The drive unit of a towing vehicle steers by turning about a vertical post. This part holds the post's bearings in a suspension arm.

Heights are from the floor.

- Arm: 10 mm plate, underside at 147, with an 86.3 hole and six M6 screws from above on a 102 circle.
- Bearings: two 32008 taper rollers (40 × 68 × 19, cups 14.5 wide), back to back, set by a nut on the post. The cups' backs lie at 167 and 173.
- Shaft seal 50 × 72 × 8 below them.
- Turning parts: lugs up to 137 below, a disc from 192 above. The lugs also tilt 4.2 degrees each way with the wheels, and then reach 137.5.
- Stop pegs under the arm begin 64 from the axis.
- Load: 600 N upward from the wheels, and 360 N sideways at floor level.
- Two per vehicle, 200 a year.

Both bearing seats and the seal seat must share one axis, which a lathe gives. I turn the housing from a sawn C45 billet and blacken it.

It is 51 high, from 139 to 190, which leaves 2 to the turning parts below and above, and 1.5 below at full tilt. A flange of 116 × 8 lies under the arm, so the wheels' upward load presses it against the plate instead of pulling on the screws. It is tapped M6 in six places and ends 6 short of the stop pegs. The body above is 86 across and centres itself in the arm.

Inside, a rib 6 wide with a 62 bore separates the two cup seats. Both cups bear on it with their backs, so the nut on the post sets them against each other. The seats are 67.95, a press fit.

The side load makes 360 N × 0.17 m = 61 N m. Even over the 20.5 between the cups' middles that is only 3 kN a bearing.

The part in OpenSCAD (millimetres):

```openscad
// Swivel housing. z = 0 is its underside, 139 above the floor.

$fn = 192;
eps = 0.01;

SKIRT_Z = 15;
PAN_T = 2;
PAN_Z = SKIRT_Z;
CHEEK_Z = [PAN_Z + PAN_T, 106];
BOGIE_T = 8;
BOGIE_Z = CHEEK_Z[1] + BOGIE_T;
LUG = [54, 23];
TAPER = [40, 68, 19, 14.5];  // 32008: bore, outside, width, cup width
SEAL = [50, 72, 8];
HOUSING_Z = BOGIE_Z + LUG[1] + 2;
HOUSING_D = 86;
HOUSING_FLANGE = [116, 8];
HOUSING_PCD = 102;
LOWER_Z = HOUSING_Z + SEAL[2] + 1;
UPPER_Z = LOWER_Z + TAPER[2] + 6;
DISC_Z = UPPER_Z + TAPER[2];

function polar(radius, angles) = [for (a = angles) radius * [cos(a), sin(a)]];

module holes(d, points, depth) {
    for (p = points)
        translate([p[0], p[1], -eps])
            cylinder(d = d, h = depth + 2 * eps);
}

// The height at which step k starts.
function step_z(steps, k) = k == 0 ? 0 : step_z(steps, k - 1) + steps[k - 1][1];

// Whether step k has a sharp corner towards its neighbour n.
function sharp(steps, k, n, edge, way) =
    n < 0 || n == len(steps) || way * (steps[k][0] - steps[n][0]) / 2 > edge + 0.2;

// The [radius, z] line of a turned surface given as [diameter, length] steps from z = 0, its sharp corners chamfered.
function contour(steps, edge, inside = false) =
    let (way = inside ? -1 : 1)
    [for (k = [0 : len(steps) - 1])
        let (
            r = steps[k][0] / 2,
            z0 = step_z(steps, k),
            z1 = z0 + steps[k][1],
            start = sharp(steps, k, k - 1, edge, way),
            end = sharp(steps, k, k + 1, edge, way)
        )
        each concat(
            start ? [[r - way * edge, z0], [r, z0 + edge]] : [[r, z0]],
            end ? [[r, z1 - edge], [r - way * edge, z1]] : [[r, z1]]
        )
    ];

function reversed(line) = [for (i = [len(line) - 1 : -1 : 0]) line[i]];

// The profile to revolve for a turned piece.
module half_section(outside, bore, edge = 0.5) {
    polygon(concat(contour(outside, edge), reversed(contour(bore, edge, true))));
}

HOUSING_H = DISC_Z - 2 - HOUSING_Z;
HOUSING_STEPS = [HOUSING_FLANGE, [HOUSING_D, HOUSING_H - HOUSING_FLANGE[1]]];
CUP_SEAT = TAPER[1] - 0.05;  // P7
HOUSING_BORE = [
    [SEAL[1], SEAL[2] + 0.5],
    [CUP_SEAT, TAPER[2] + 0.5],
    [62, UPPER_Z - LOWER_Z - TAPER[2]],
    [CUP_SEAT, TAPER[2] - 2]
];
HOUSING_SCREWS = polar(HOUSING_PCD / 2, [30 : 60 : 330]);

module housing() {
    difference() {
        rotate_extrude()
            half_section(HOUSING_STEPS, HOUSING_BORE);
        holes(6, HOUSING_SCREWS, HOUSING_FLANGE[1]);
    }
}

housing();
```
